Design the last length of a glider's fuselage. It carries four tail surfaces, and the whole glider hangs from its rear end. Stations are mm aft of the nose tip, radii from the tail's axis.

- Ahead: a tube, 72 outside, 1 wall, ending at 874. A key inside its top, 6 wide, spans 863 to 873 and reaches in to radius 33.
- Behind: a cap at 1146 with a 69.7 spigot and M2.5 countersunk screws at 1140, left and right. At each screw the spigot has a flat, 9.6 wide and 33.87 from the axis, which passes a pad inside the tube.
- Every 90°: a fin root at radius 55, 940 to 1084, 15 thick. Its tongue, 3.04 × 16, leans aft 42° and reaches in to radius 42; an M2.5 screw crosses it at 971, radius 48. A 4 mm flap rod, leaning 42° through 1038 at radius 55, has a 5.5 bush with an 8 flange.
- Inside, per fin: a servo carrier with 3 mm pegs at 1010 and 1050, 13 beside the fin's plane, and a skin screw at 1066, 45° round.
- In the skin: a 3.6 mm static port, glued in at 1054, 126° round from the top on the left. A camera's lead passes through the upper fin's root at 996.

Loads: 200 N up at the lower fin's tip, station 1121; 135 N aft on the cap. Air to −70 °C. Fifty a year.

Four fin roots, their sockets and the servo seats have to keep their angles to each other, so they are one piece. Printed in tough resin, standing on its rear end, it needs no mould at fifty a year.

The body is a 72 mm tube with a 1 mm wall. The landing load bends it hardest in the slotted spigot of its front joint: 200 N × 247 mm / 3,400 mm³ = 15 MPa, against about 45 for the resin. An 8 mm spigot is bonded into the tube ahead, and a slot in its top takes the key.

Each fin stands on a hollow stub that flares from 15 mm thick at the root to about 27 where it meets the tube. Solid resin is left round the tongue and the bush. The bush's hole is 0.3 mm oversize, so the bush can be glued with the rod in place and sets in line.

For the carrier, the front peg has a round 3.2 mm hole and locates. The rear one has a slot 4.2 long, so the spacing of the pegs can't bind.

The part in CadQuery (millimetres):

```python
"""Tail fuselage."""

import math
import cadquery as cq

TAIL_X, TAIL_R = 1146, 36
WALL = 1.0
BOND = 0.1  # glue line
REAR_JOINT = 874
SPIGOT = 8
TAIL_KEY = 6  # clocks the tail to the wings
SINK = 0.1
PAD_DEPTH = 2.1
TAIL_SCREW_X = 1140
TRAILING_EDGE = 1.0
SKIN = 0.9
FIN_ROOT = 55
ROOT_LE, ROOT_TE, ROOT_T = 940, 1084, 15
HINGE_X = 1038
HINGE_SWEEP = 42
STUB = [(31, 903, 1122, 30), (35, 910, 1111, 25), (40, 918, 1096, 20.4), (47, 929, 1087, 16.8), (FIN_ROOT, ROOT_LE, ROOT_TE, ROOT_T)]  # radius, nose, tail, thickness
FIN_SCREW = (971, 48)
TONGUE_T, TONGUE_W, TONGUE_R = 3.04, 16, (42, 82)
BUSH_D = 5.5
BUSH_FLANGE = (8, 0.75)
BUSH_AT, BUSH_BOSS, BUSH_FLOAT = 28, 2.8, 0.15  # its step along the hinge from the servo's ears; glued outside only, it sets with the rod in place
TAIL_SERVO_R = 30.6
CARRIER_SCREW_X = 1066
CARRIER_PEGS, PEG_D, PEG_L = [(x, 13, 27.5) for x in (1010, 1050)], 3, 3.4  # they line the servo up with the hinge
PEG_HOLE, PEG_BOSS, PEG_FLOAT = PEG_D + 2 * BOND, PEG_D + 3.4, 0.5  # the front peg locates; the rear one has this much more room each way along a slot
STATIC_PORT = (1054, 126, 3.6)
LEAD_HOLE_X = 996
QUARTERS = (0, 90, 180, 270)
COUPLER_Z = (11.2, 21)


def turned(angle, radius=1.0):
    return radius * math.cos(math.radians(angle)), radius * math.sin(math.radians(angle))


def facing(at, normal, x=(1, 0, 0)):
    """A place whose z axis is the normal."""
    return cq.Location(cq.Plane(at, x, normal))


def about_x(angle):
    return cq.Location((0, 0, 0), (1, 0, 0), angle)


def placed(body, places):
    """Copies of a body, one at each place."""
    return cq.Workplane("XY").newObject([body.val().moved(p) for p in places])


def rounds(places, d, top, bottom):
    """Cylinders on the z axis of each place."""
    return placed(cq.Workplane("XY", origin=(0, 0, bottom)).circle(d / 2).extrude(top - bottom), places)


def oblongs(places, d, stretch, top, bottom):
    """As rounds, but drawn out by that much each way along x."""
    return placed(cq.Workplane("XY", origin=(0, 0, bottom)).slot2D(2 * stretch + d, d).extrude(top - bottom), places)


def tube(r, start, end):
    """A solid cylinder along the fuselage."""
    return cq.Workplane("YZ", origin=(start, 0, 0)).circle(r).extrude(end - start)


def countersinks(places, depth=PAD_DEPTH + 0.8, d=2.5):
    """Seats for ISO 10642 heads, just under the skin."""
    head = 1.12 * d
    profile = [(0, 1.5), (head + SINK + 0.7, 1.5), (head + SINK + 0.7, 0.7), (d / 2 + 0.2, d / 2 + 0.2 - head - SINK), (d / 2 + 0.2, -depth), (0, -depth)]
    tool = cq.Workplane("XZ").polyline(profile).close().revolve(360, (0, 0, 0), (0, 1, 0))
    return placed(tool, places)


def foil_half(u):
    """Half thickness of a four-digit aerofoil at a share of its chord, as a share of its thickness."""
    return 5 * (0.2969 * math.sqrt(u) - 0.126 * u - 0.3516 * u**2 + 0.2843 * u**3 - 0.1036 * u**4)


def curve(points):
    return cq.Edge.makeSpline(points, parameters=list(range(len(points))))


def foil(z, nose, chord, thick):
    """An aerofoil with a blunt trailing edge, along x."""
    def point(u, side):
        return cq.Vector(nose + u * chord, side * (foil_half(u) * thick + u * TRAILING_EDGE / 2), z)

    shares = [(k / 8) ** 2 for k in range(9)]
    points = [point(u, -1) for u in shares[:0:-1]] + [point(u, 1) for u in shares]
    return cq.Wire.assembleEdges([curve(points), cq.Edge.makeLine(points[-1], points[0])])


def foil_cell(z, nose, chord, thick, start, end):
    """The room inside an aerofoil's skin between two distances along x."""
    def point(x, side):
        u = (x - nose) / chord
        return cq.Vector(x, side * (foil_half(u) * thick + u * TRAILING_EDGE / 2 - SKIN - 0.03), z)

    low, high = [[point(start + (end - start) * k / 5, side) for k in range(6)] for side in (-1, 1)]
    return cq.Wire.assembleEdges([curve(low), cq.Edge.makeLine(low[-1], high[-1]), curve(high[::-1]), cq.Edge.makeLine(high[0], low[0])])


def hinge_x(r, root=HINGE_X):
    return root + (r - FIN_ROOT) * math.tan(math.radians(HINGE_SWEEP))


SWEPT_COS, SWEPT_SIN = turned(HINGE_SWEEP)
TAIL_SERVO = facing((hinge_x(TAIL_SERVO_R), 0, TAIL_SERVO_R), (SWEPT_SIN, 0, SWEPT_COS), (-SWEPT_COS, 0, SWEPT_SIN))  # its z is the hinge line
STATIC_SPOT = about_x(STATIC_PORT[1]) * cq.Location((STATIC_PORT[0], 0, TAIL_R))
FIN_SPOT = facing((FIN_SCREW[0], -8, FIN_SCREW[1]), (0, -1, 0))
CARRIER_SPOT = about_x(-45) * cq.Location((CARRIER_SCREW_X, 0, TAIL_R))
CAP_SPOTS = [facing((TAIL_SCREW_X, side * TAIL_R, 0), (0, side, 0)) for side in (-1, 1)]


def tongue(grow, half_thick):
    """The fin's tongue, drawn in station and radius; it slides in along the hinge line."""
    half, root = (TONGUE_W / 2 + grow) / SWEPT_COS, FIN_SCREW[0] + (FIN_ROOT - FIN_SCREW[1]) * SWEPT_SIN / SWEPT_COS
    low, high = TONGUE_R[0] - grow, TONGUE_R[1] + grow
    outline = [(hinge_x(low, root) - half, low), (hinge_x(low, root) + half, low), (hinge_x(high, root) + half, high), (hinge_x(high, root) - half, high)]
    return cq.Workplane("XZ", origin=(0, half_thick, 0)).polyline(outline).close().extrude(2 * half_thick)


quarters = [about_x(q) for q in QUARTERS]
front_pegs, rear_pegs = [[q * cq.Location(p) for q in quarters] for p in CARRIER_PEGS]
servos = [q * TAIL_SERVO for q in quarters]
skin_screws = [*[q * CARRIER_SPOT for q in quarters], *CAP_SPOTS]

stub = cq.Workplane(obj=cq.Solid.makeLoft([foil(r, nose, tail - nose, thick) for r, nose, tail, thick in STUB]))

cell = (
    cq.Workplane(obj=cq.Solid.makeLoft([
        foil_cell(r - WALL * (r == FIN_ROOT), nose, tail - nose, thick - 0.5, nose + 9, nose + 0.92 * (tail - nose))
        for r, nose, tail, thick in STUB
    ]))
    .cut(tongue(1.6, 20))  # socket of the tongue
    .cut(rounds([TAIL_SERVO], BUSH_FLANGE[0] + 2.4, 39, BUSH_AT - BUSH_BOSS))  # boss of the bush
)

room = (
    tube(TAIL_R - WALL, REAR_JOINT + 3, TAIL_X + 1)
    .union(tube(TAIL_R - 2 * WALL - BOND, REAR_JOINT - SPIGOT - 1, REAR_JOINT + 4))
    .cut(rounds([*skin_screws, STATIC_SPOT], 9, 0, -PAD_DEPTH))
    .cut(rounds(front_pegs, PEG_BOSS, 8, 0))
    .cut(oblongs(rear_pegs, PEG_BOSS, PEG_FLOAT, 8, 0))
)

key_slot = (
    cq.Workplane("XY", origin=(REAR_JOINT - SPIGOT, 0, 0))
    .box(SPIGOT - 0.5, TAIL_KEY + BOND, TAIL_R, centered=(False, True, False))
)

shell = (
    tube(TAIL_R, REAR_JOINT, TAIL_X)
    .union(tube(TAIL_R - WALL - BOND, REAR_JOINT - SPIGOT, REAR_JOINT))
    .faces("<X").edges().chamfer(0.4)
    .cut(key_slot)  # slot for the key
    .union(placed(stub, quarters))
    .cut(room)
    .cut(placed(cell, quarters))
    .cut(placed(tongue(0.15, TONGUE_T / 2 + 0.15), quarters))
    .cut(rounds(servos, BUSH_D + 2 * BUSH_FLOAT, BUSH_AT + 1, COUPLER_Z[1]))
    .cut(rounds(servos, BUSH_FLANGE[0] + 2 * BUSH_FLOAT, 40, BUSH_AT))  # the step under its flange
    .cut(rounds(front_pegs, PEG_HOLE, PEG_L + 0.3, -1))
    .cut(oblongs(rear_pegs, PEG_HOLE, PEG_FLOAT, PEG_L + 0.3, -1))
    .cut(countersinks([q * FIN_SPOT for q in quarters], 11))
    .cut(countersinks(skin_screws))
    .cut(rounds([cq.Location((LEAD_HOLE_X, 0, FIN_ROOT))], 6, 1, -4))  # the camera's lead
    .cut(rounds([STATIC_SPOT], STATIC_PORT[2] + BOND, 1, -3))
)

result = shell
```
